At the top of a chocolate fountain, the pumped chocolate must gather, settle and spill evenly all round. That is the crown's work. It lifts off by hand for washing.

Heights are from the top edge of the collar below it, which is 38.4 mm inside and 39.4 mm outside. A fixed tube, 38 mm outside, rises through this collar to 16.5 mm. An auger 35 mm across turns inside it and ends at 28.5 mm. The chocolate falls on a dome 103 mm across, whose surface lies 9 mm below datum at radius 35 mm; guests need at least 35 mm of open height there. The room above ends at 36.5 mm, where the fountain reaches its full height of 325 mm.

The crown carries only its own weight and some chocolate at 42 °C. We build 50,000 fountains a year, with one crown each.

An even spill needs a level rim, so the neck runs all the way down the tube and stands on the collar's full edge. Its 38.4 mm bore slides over the tube with 0.2 mm all round and matches the collar. Gravity is enough to hold it.

Above the tube the neck opens into a stepped cup. The cup surrounds the auger's end and gives the chocolate room to calm down before it reaches the rim. The rim turns outwards to 70 mm across, well inside the dome below. Its underside is 35.5 mm up, which leaves about 44 mm open.

I draw it in stages from 0.5 mm 304 sheet, then trim, deburr and polish it. Every step widens upwards, so there is no undercut. The long neck costs an extra drawing effort; I accept that for the level seat.

CAD program (CadQuery, mm):

```python
"""Crown, upright. The collar's top edge, from which the brief measures, is at z = UPPER_TOP = 163.5.

The neck is drawn 2 * TRIM = 0.2 above that edge, as room for the trimmed edges; in use it rests on it.
"""

import math

import cadquery as cq

SHEET = 0.5
TRIM = 0.1
UPPER_BORE = 38.4
NECK = UPPER_BORE / 2 + SHEET
UPPER_TOP = 163.5
CROWN = [(NECK, UPPER_TOP + 2 * TRIM), (NECK, 174.5, 1.5), (NECK + 0.4, 175.5, 1.5), (NECK + 0.4, 181, 2), (25.5, 182.5, 4), (27, 188, 1.5), (31, 189, 4), (33.3, 199, 1.5), (35, 199)]


def profile(rows, offset=0):
    """The ends of the straight runs through rows, with room for the rounded corners, moved offset to the left."""
    points = []
    for start, end in zip(rows, rows[1:]):
        angle = math.atan2(end[1] - start[1], end[0] - start[0])
        points.append((start, angle))
    runs = []
    for i, (start, angle) in enumerate(points):
        end = rows[i + 1]
        dx, dz = math.cos(angle), math.sin(angle)
        before = after = 0
        if i > 0:
            before = start[2] * math.tan(abs(angle - points[i - 1][1]) / 2)
        if i < len(points) - 1:
            after = end[2] * math.tan(abs(points[i + 1][1] - angle) / 2)
        runs.append((start[0] + before * dx - offset * dz, start[1] + before * dz + offset * dx))
        runs.append((end[0] - after * dx - offset * dz, end[1] - after * dz + offset * dx))
    return runs


def draw(sketch, points):
    """Draw straight runs joined by tangent arcs, from the first point on."""
    sketch = sketch.lineTo(*points[1])
    for arc_end, line_end in zip(points[2::2], points[3::2]):
        sketch = sketch.tangentArcPoint(arc_end, relative=False).lineTo(*line_end)
    return sketch


line = profile(CROWN)
thickness = SHEET
inner = profile(CROWN, thickness)[::-1]

section = draw(cq.Workplane("XZ").moveTo(*line[0]), line)
section = draw(section.lineTo(*inner[0]), inner).close()

result = section.revolve(360, (0, 0, 0), (0, 1, 0))
```
